Trays of jars, 800 mm wide and 200 mm high, are squeezed between two upright faces of a robot gripper, and this part is one of those faces, needed 600 times a year. It hangs under a horizontal plate, is backed on its tray side by a box beam that reaches 80 mm down from that plate, and carries a glued rubber pad, 860 mm wide, from 90 to 305 mm below the plate. The grip is 4.4 kN spread over the pad, the lower edge must stay straight enough to press the trays evenly, and the weight counts against the payload.

Below the beam nothing supports the panel, so it works as a cantilever 225 mm deep. The grip acts 117 mm under the beam: 4.4 kN × 117 mm = 515 N m. Over 860 mm of 15 mm plate that is 16 MPa, and the lower edge bends out by about 0.4 mm, which the rubber evens out.

5052-H32 welds well and weighs a third of steel. The panel is plasma-cut to 860 x 305 mm, as wide as its pad, which leaves 30 mm beyond the trays on each side.

Fifteen slots of 8 x 100 mm at 48 mm pitch are milled on a vacuum table. They begin 180 mm below the top, where the moment has already fallen to a third.

The lower corners are rounded to 10 mm, so they don't catch a tray or a hand.

The model, in build123d:

```python
"""Jaw panel. Y points up: the top edge, under the horizontal plate, is at Y = -280, and the lower edge at Y = -585. Z = 0 is the face away from the trays."""

import math
from typing import NamedTuple
from build123d import *

def on_z(z, way=1, at=(0, 0)):
    return Plane((*at, z), x_dir=(1, 0, 0), z_dir=(0, 0, way))


def belt(wheels, at=Plane.XZ):
    """The face inside a belt laid anticlockwise round wheels (u, v, radius); a negative radius is a hollow corner."""
    runs = []
    for (u0, v0, r0), (u1, v1, r1) in zip(wheels, wheels[1:] + wheels[:1]):
        out = math.atan2(v1 - v0, u1 - u0) - math.acos((r0 - r1) / math.hypot(u1 - u0, v1 - v0))
        runs.append([at.from_local_coords((u + r * math.cos(out), v + r * math.sin(out))) for u, v, r in ((u0, v0, r0), (u1, v1, r1))])
    edges = []
    for (start, end), (following, _) in zip(runs, runs[1:] + runs[:1]):
        edges.append(Edge.make_line(start, end))
        if (following - end).length > 1e-6:
            edges.append(Edge.make_tangent_arc(end, end - start, following))
    return Face(Wire(edges))


def prism(face, way):
    return Solid.extrude(face, Vector(way))


class Slots(NamedTuple):
    """Through slots along Y, as wide as their cutter."""
    name: str
    at: Plane
    spots: list
    length: float
    width: float
    depth: float

    def tools(self):
        reach = (self.length - self.width) / 2
        return [prism(belt([(u, v - reach, self.width / 2), (u, v + reach, self.width / 2)], self.at.offset(1)), -self.at.z_dir * (self.depth + 2)) for u, v in self.spots]


FRAME_SOLE = -240
GUIDE_HEIGHT = 30
JAW_WIDTH = 860
JAW_SOLE = -585
JAW_PLATE = 10
PANEL = 15
JAW_TOP = FRAME_SOLE - GUIDE_HEIGHT
PANEL_SLOTS = Slots("slots", on_z(PANEL), [(48 * k, JAW_SOLE + 75) for k in range(-7, 8)], 100, 8, PANEL)


def panel_blank():
    top = JAW_TOP - JAW_PLATE
    with BuildPart() as panel:
        with BuildSketch() as outline:
            with Locations((0, (top + JAW_SOLE) / 2)):
                Rectangle(JAW_WIDTH, top - JAW_SOLE)
            fillet(outline.vertices().group_by(Axis.Y)[0], 10)
        extrude(amount=PANEL)
    return panel.part


casting = panel_blank()
cores = []
features = [PANEL_SLOTS]

with BuildPart() as piece:
    add(casting)
    for core in cores:
        add(core, mode=Mode.SUBTRACT)
    for feature in features:
        add(feature.tools(), mode=Mode.SUBTRACT)

result = piece.part
```
